A plasma needle has to stand clear of the rover's upper left rear corner. Design what carries it. It must not conduct.

Datum: a point on the rear wall's outer face; x right as seen from behind, z up, and distances off the wall toward the viewer.
- The wall has M3 threads, 6 deep, at x 7, z ±5. It ends at x −15.
- A grommet, 9 across, sits at z −15.
- The deck's underside is at z 11. Its edge runs from x −14 at 4 off the wall to x 0 at 35 off.
- The needle's insulator has a body 8 across and a flange 11 across. The flange seats at x −25, z 8, 26 off the wall, and the needle leans 29° to the left of upright.

Needle and insulator weigh about 5 g; launch is 20 g. Make two a year.

At 20 g the needle pulls with 0.005 × 9.81 × 20 = 1 N, so shape matters here and strength hardly does. A slanted boss on a skewed arm would need several set-ups on a mill. Printed in PA12 powder it is one piece, and insulating as asked.

The foot is a plate 24 × 20 × 4. It ends 0.5 above the grommet and 1 under the deck. Both screws sit on its right side, because the arm leaves to the left and would otherwise block the key. M3 × 10 screws fill the wall's 6 of thread.

The arm is 11 high and runs diagonally out past the deck's slanting edge, with its top 1 below the deck. It ends in a boss, 14 across and 9 long, leaning 29°. The 8.2 bore lets the insulator slide in for bonding, and the 11 flange lands on the boss's flat top. The arm is cut away above that seat so that nothing touches the flange.

CAD program (CadQuery, mm):

```python
"""Probe bracket. Holds the upper plasma needle out from the rear wall, whose face is y = 0."""

import cadquery as cq

PROBE_SCREWS = [(7, -5), (7, 5)]
PROBE_AT = (-25, -26, 8)
PROBE_LEAN = 29
CLEAR = {2: 2.4, 2.5: 2.9, 3: 3.4, 4: 4.5, 5: 5.5}

x, y, z = PROBE_AT
probe = cq.Workplane("XY", origin=PROBE_AT).transformed(rotate=(0, -PROBE_LEAN, 0))

plate = cq.Workplane("XY", origin=(0, -2, 0)).box(24, 4, 20)
arm = (
    cq.Workplane("XY", origin=(0, 0, -1))
    .polyline([(-11, -2), (x - 2, y + 4), (x + 5, y - 2), (0, -2)])
    .close()
    .extrude(11)
)
screw_holes = (
    cq.Workplane("XZ", origin=(0, -4, 0))
    .pushPoints(PROBE_SCREWS)
    .circle(CLEAR[3] / 2)
    .extrude(-4)
)

bracket = (
    plate.union(arm)
    .union(probe.circle(7).extrude(-9))
    .cut(probe.circle(4.1).extrude(20, both=True))
    .cut(probe.circle(7).extrude(12))
    .cut(screw_holes)
)

result = bracket
```
